On top of our robot's lamp tower, one part has to carry the camera, hold the plastic cap and take the camera's housing. Sizes count from the tower's axis.

It stands on three posts at 38 mm radius, 120° apart, each with an M4 thread in its top. The cap lies on the part; it is 2.5 thick there, with a hole of 54.5. The housing is a tube, 60 outside, with an M52 × 1.5 thread for 16 from its lower end. Screwed on, it presses the cap down. An M3 set screw, 4 above the housing's lower end, then locks it and must not spoil the thread.

The camera has a round base of 47 and two M3 screws, 20 either side of the axis. It is 23 tall, and the window's underside is 40 above the housing's lower end. The camera's cable and plug come up the middle. The cap's rim hangs round the lamp plate, which steadies it sideways, but it rests on nothing: a push down on the cap goes through this part into the posts. 300 a year.

Everything but the screw holes is round, and a fine thread has to run true to the cap's seat. So the part is turned from 6061-T6 bar in one piece, then drilled and tapped on the mill.

A flange of 89 × 6 mm stands on the posts and gives the cap a flat seat. Even a push of 500 N on its edge, midway between two posts, has a lever of only 25.5 to the line through them. Less the counterbores, 63 mm of flange carries that, at about 33 MPa; the alloy yields at 240. The M4 screws have button heads, 2.2 high, which sink into counterbores 2.5 deep, below the cap. A spigot of 54 centres the cap's hole. It is only 1 high, less than the cap's 2.5, so the housing clamps the plastic and not the spigot.

Above it the neck is relieved to 49.6 for 7.5. The set screw lands there, 6.5 above the flange, clear of the thread. The M52 × 1.5 thread follows, up to 18 above the flange.

That height puts the camera's top 38.5 above the housing's lower end, 1.5 below the window. Two M3 threads, 6 deep, hold the camera, and a 30 mm bore passes the cable with its plug.

The model, in CadQuery:

```python
"""Camera mount. The cap lies on its flange, at z = 0, and the camera housing screws onto its neck."""

import cadquery as cq

POST_R = 38
MOUNT_FLANGE = (89, 6)
MOUNT_SPIGOT = (54, 1)
MOUNT_NECK = 18
MOUNT_BORE = 30
NECK_THREAD = 52
NECK_RELIEF, POST_COUNTERBORE = (49.6, 7.5), (8.5, 2.5)  # diameter, depth
CAMERA_SCREW_X = 20
CAMERA_TAP = (6, 9)  # depths of thread and drill
CLEAR = {3: 3.4, 4: 4.5, 6: 6.6}
SIDES = (1, -1)


def profile(points):
    """Half section of a turned piece, as (radius, height)."""
    return cq.Workplane("XZ").polyline(points).close()


(flange_d, flange), (spigot_d, spigot), (relief_d, relief), neck = MOUNT_FLANGE, MOUNT_SPIGOT, NECK_RELIEF, NECK_THREAD / 2
mount = profile([(MOUNT_BORE / 2, -flange), (flange_d / 2, -flange), (flange_d / 2, 0), (spigot_d / 2, 0), (spigot_d / 2, spigot), (relief_d / 2, spigot), (relief_d / 2, spigot + relief),
                 (neck, spigot + relief), (neck, MOUNT_NECK - 1), (neck - 1, MOUNT_NECK), (MOUNT_BORE / 2, MOUNT_NECK)]).revolve(360, (0, 0, 0), (0, 1, 0))
mount = (
    mount.copyWorkplane(cq.Workplane("XY"))
    .polarArray(POST_R, 90, 360, 3)
    .cboreHole(CLEAR[4], *POST_COUNTERBORE)
)
camera_screws = [(side * CAMERA_SCREW_X, 0) for side in SIDES]
mount = (
    mount.copyWorkplane(cq.Workplane("XY", origin=(0, 0, MOUNT_NECK)))
    .pushPoints(camera_screws)
    .hole(3, CAMERA_TAP[0])
    .pushPoints(camera_screws)
    .hole(2.5, CAMERA_TAP[1])
)

result = mount
```
